- The arm of a pushing slide is a flat-lying steel tube, 80 wide, 40 high, 3 mm wall, 800 mm long. This part goes on its top and must at least double its stiffness against upright bending.
- Bending on the arm: 113 N m, from a push of 1,680 N that acts 67 mm above its axis.
- Height: the arm's top lies 30 mm below the level on which planks are stacked. The part may reach that level but not pass it.
- Leave at least 20 mm of bare arm at each end for other welds.
- Indoors, two per machine, 24 a year.

Height does most for stiffness, so I use all 30 mm that the stacking level allows. A bright flat bar of 20 x 30 mm in S235, stood on edge, brings the top level with the stacked planks' support.

The tube alone has a second moment of about 18 cm⁴. With the bar's 600 mm² welded on, 35 mm from the tube's axis, the pair has about 61 cm⁴. That is well over the doubling asked for, even if the bar lies to one side of the tube.

It is sawn to 730 mm, which leaves 35 mm of arm at each end. Bright bar needs no machining to sit flat on the tube. There are no holes; the end edges are broken by 0.3 mm and the strip is painted.

CAD program (CadQuery, mm):

```python
"""Arm strip. Its length runs along z and its height along y, with y up on the arm; the origin is at its middle."""

import cadquery as cq

STRIP_W = 20
STATION_H = 160
STATION_Z = 710
SLIDE_ARM_Z = 840
SLIDE_ARM_H = 40
ARM_STRIP_L = 730
REST_H = 100
EDGE_BREAK = 0.3  # on the edges round both sawn ends, dressed with a flap disc


def face_edges(part):
    """The edges round both faces of a plate, or both ends of a sawn length."""
    return part.faces("|Z").edges()


STATION_TOP = STATION_Z + STATION_H / 2
ARM_STRIP_H = STATION_TOP + REST_H - SLIDE_ARM_Z - SLIDE_ARM_H / 2  # from the arm's top up to the level on which planks are stacked

part = cq.Workplane("XY").box(STRIP_W, ARM_STRIP_H, ARM_STRIP_L)
part = face_edges(part).chamfer(EDGE_BREAK)

result = part
```
